The belt of a small needle lift runs round a free pulley at its lower end. Design the fixed pin that the pulley turns on.

- The pulley has two ball bearings with a 5 mm bore and is 9 mm wide overall. Its middle must run 13.5 mm in front of the mounting plate.
- The plate is 6.35 mm aluminium with an upright slot, 5.5 x 12 mm. The pin is moved along the slot to tension the belt, then locked from behind with an M5 lock nut, 6.2 mm high, on a 1 mm washer.
- Each of the two belt runs pulls with up to 25 N.
- The pulley must come off from the front without disturbing the belt setting.
- Cleaner and urine may splash on it.
- Make 200 a year.

The pin has three steps on one axis, so it is turned, in stainless steel 303 because of the splashes, and passivated.

A shoulder of 9.5 mm diameter bears on the plate at both sides of the slot and holds the pulley off it. It is 8.9 mm long, and the pulley's near face is at 9.0 mm. Its front edge is chamfered by 1 mm, so that it touches the bearing near the bore.

The journal is 4.98 mm, a sliding fit in the bearings. A groove at 18.2 mm takes an E-clip, which leaves the pulley 0.3 mm of end play. Taking off the clip frees the pulley while the nut stays tight.

Behind, 14 mm of M5 thread covers plate, washer and nut, 13.55 mm together.

A pin that is round all over would turn with the lock nut, which drags on the thread, so it couldn't be tightened properly. The shoulder therefore has two milled flats, 8 mm across, from 2 mm in front of the plate to its front edge; an open-ended spanner holds the pin there from the side, behind the pulley. The 6.9 mm between are enough for its jaws, about 5 mm thick, and the 2 mm left round keep the seat on the plate whole.

Both runs pull 50 N at 13.5 mm from the plate. Even if the shoulder gave no support, the thread's 4.0 mm core would see 675 / 6.4 = 106 MPa.

The part in CadQuery (millimetres):

```python
"""Idler shaft. Its shoulder seats on the mounting plate's front face at z = 0; M5 behind, flats for a spanner on the shoulder, and a groove for a DIN 6799 clip in front."""

import cadquery as cq

POST_D = 9.525

IDLER_SHAFT = dict(shoulder=8.9, journal=4.98, groove=(18.2, 18.95), end=20.5, thread=14)
FLATS, FLATS_Z = 8, 2  # size across the flats, and where they start in front of the plate

s, r, (g0, g1), end, m = IDLER_SHAFT["shoulder"], IDLER_SHAFT["journal"] / 2, IDLER_SHAFT["groove"], IDLER_SHAFT["end"], IDLER_SHAFT["thread"]
shaft = (
    cq.Workplane("XZ")
    .polyline([(0, -m), (2, -m), (2.5, 0.5 - m), (2.5, 0), (POST_D / 2, 0), (POST_D / 2, s - 1), (POST_D / 2 - 1, s), (r, s), (r, g0), (2, g0), (2, g1), (r, g1), (r, end - 0.3), (r - 0.3, end), (0, end)])
    .close()
    .revolve(360, (0, 0), (0, 1))
)
# a spanner holds the pin here while the nut is turned
flats = (
    cq.Workplane("XY", origin=(0, 0, FLATS_Z))
    .pushPoints([(side * (FLATS + POST_D) / 2, 0) for side in (-1, 1)])
    .rect(POST_D, POST_D)
    .extrude(s - FLATS_Z)
)

result = shaft.cut(flats)
```
